Job: the pivot shaft on which a robot's wrist swings. It is fixed in the forearm's end and turns in two bearings in the wrist. Annual need is 300.

All positions are from the middle of the forearm's eye, which has a 32 mm H7 bore from -34 to +34 mm, with a keyway 10 mm wide and 3.3 mm deep. Each side has a 6004 bearing (20 × 42 × 12 mm) from 58 to 70 mm, and a lip seal for a 25 mm shaft from 49 to 56 mm.

The wrist's cheeks already stand on both sides when the shaft goes in, endwise, through their 55 mm holes. Tools reach it only through these holes. It must be clamped in the eye without play, and come out again for service.

One bearing can see 1 kN. Dust and oil mist surround it.

The shaft goes in from one side, so it has a 38 mm collar there and nothing over 32 mm beyond it. The collar bears on the eye's face at -34 mm, and a KM6 locknut on an M30 × 1.5 thread pulls from the other side. A 53 mm socket for the nut fits the 55 mm hole. The thread has no groove for a tab washer, so medium-strength thread lock keeps the nut tight, and still lets the socket undo it.

Nobody can hold the shaft meanwhile, so a 10 × 8 × 28 mm key in its middle does. A relief of 27.7 mm lets the nut clamp the eye and not run out of thread.

The seal tracks are 25 mm, smaller than the eye, so they are not scratched on the way through. The ends are 20 mm for the bearings, against shoulders at 58 mm.

At 1 kN, the 25 mm section beside the collar sees 24 N m, or 16 MPa. 42CrMo4 is turned from bar; journals, seal tracks and seat are ground.

The model, in build123d:

```python
"""Wrist shaft."""

import math
from build123d import *

PLAY = 0.02                                     # of pilots and slip fits, off the shaft
FOREARM_END_Y = 34
WRIST_SHAFT_D = 32
WRIST_KEY, WRIST_KEY_DEEP = (10, 8, 28), (5, 3.3)                     # DIN 6885 A, and its depth in shaft and eye: it holds the shaft against its nut
PIVOT_BEARING = (20, 42, 12)                    # 6004, sealed and greased for life
WRIST_BEARING_Y, WRIST_SEAL = 58, (25, 42, 7)
WRIST_COLLAR, WRIST_NUT, WRIST_THREAD_END = (38, 6), (30, 45, 7), 44   # a KM6 locknut draws the shaft's collar against the forearm


def turned(profile, face=Plane.XY):
    """A solid of revolution about the face's normal, from (radius, height) corners."""
    with BuildPart() as solid:
        with BuildSketch(Plane.XZ):
            with BuildLine():
                Polyline(*[p for p, q in zip(profile, profile[1:] + profile[:1]) if math.dist(p, q) > 1e-6], close=True)
            make_face()
        revolve(axis=Axis.Z)
    return face.location * solid.part


def stepped(steps, start=0):
    """Half the outline of a turned face, from (diameter, height of its end, chamfer on its exposed corners)."""
    points, z = [], start
    for k, (d, end, c) in enumerate(steps):
        r = d / 2
        before, after = (steps[j][0] if 0 <= j < len(steps) else 0 for j in (k - 1, k + 1))
        points += [(r - c, z), (r, z + c)] if c and before < d else [(r, z)]
        points += [(r, end - c), (r - c, end)] if c and after < d else [(r, end)]
        z = end
    return points


def round_piece(outside, inside=None):
    """A solid of revolution between two outlines that both rise along z."""
    return turned(outside + (inside[::-1] if inside else [(0, outside[-1][1]), (0, outside[0][1])]))


WRIST_SHAFT_END = WRIST_BEARING_Y + PIVOT_BEARING[2]
WRIST_RELIEF = (27.7, FOREARM_END_Y - 4, FOREARM_END_Y - 0.5)         # diameter and ends
WRIST_SHAFT_STEPS = [(PIVOT_BEARING[0], -WRIST_BEARING_Y, 0.8), (WRIST_SEAL[0], -FOREARM_END_Y - WRIST_COLLAR[1], 0.8), (WRIST_COLLAR[0], -FOREARM_END_Y, 0.5),
                     (WRIST_SHAFT_D - PLAY, WRIST_RELIEF[1], 0.5), (WRIST_RELIEF[0], WRIST_RELIEF[2], 0), (WRIST_NUT[0], WRIST_THREAD_END, 0),
                     (WRIST_SEAL[0], WRIST_BEARING_Y, 0.8), (PIVOT_BEARING[0], WRIST_SHAFT_END, 0.8)]


def wrist_shaft_outside(steps):
    """The thread's free end is chamfered to its root."""
    r, z = WRIST_NUT[0] / 2, WRIST_THREAD_END
    return [p for point in stepped(steps, -WRIST_SHAFT_END) for p in ([(r, z - 1), (r - 1, z)] if point == (r, z) else [point])]


KEYSEAT_FLOOR = Plane((WRIST_SHAFT_D / 2 - WRIST_KEY_DEEP[0], 0, 0), x_dir=(0, 0, 1), z_dir=(1, 0, 0))


def make_wrist_key():
    wide, high, length = WRIST_KEY
    with BuildPart() as key:
        with BuildSketch(KEYSEAT_FLOOR):
            SlotOverall(length, wide)
        extrude(amount=high)
    return key.part


with BuildPart() as piece:
    add(round_piece(wrist_shaft_outside(WRIST_SHAFT_STEPS)))
    add(make_wrist_key(), mode=Mode.SUBTRACT)

result = piece.part
```
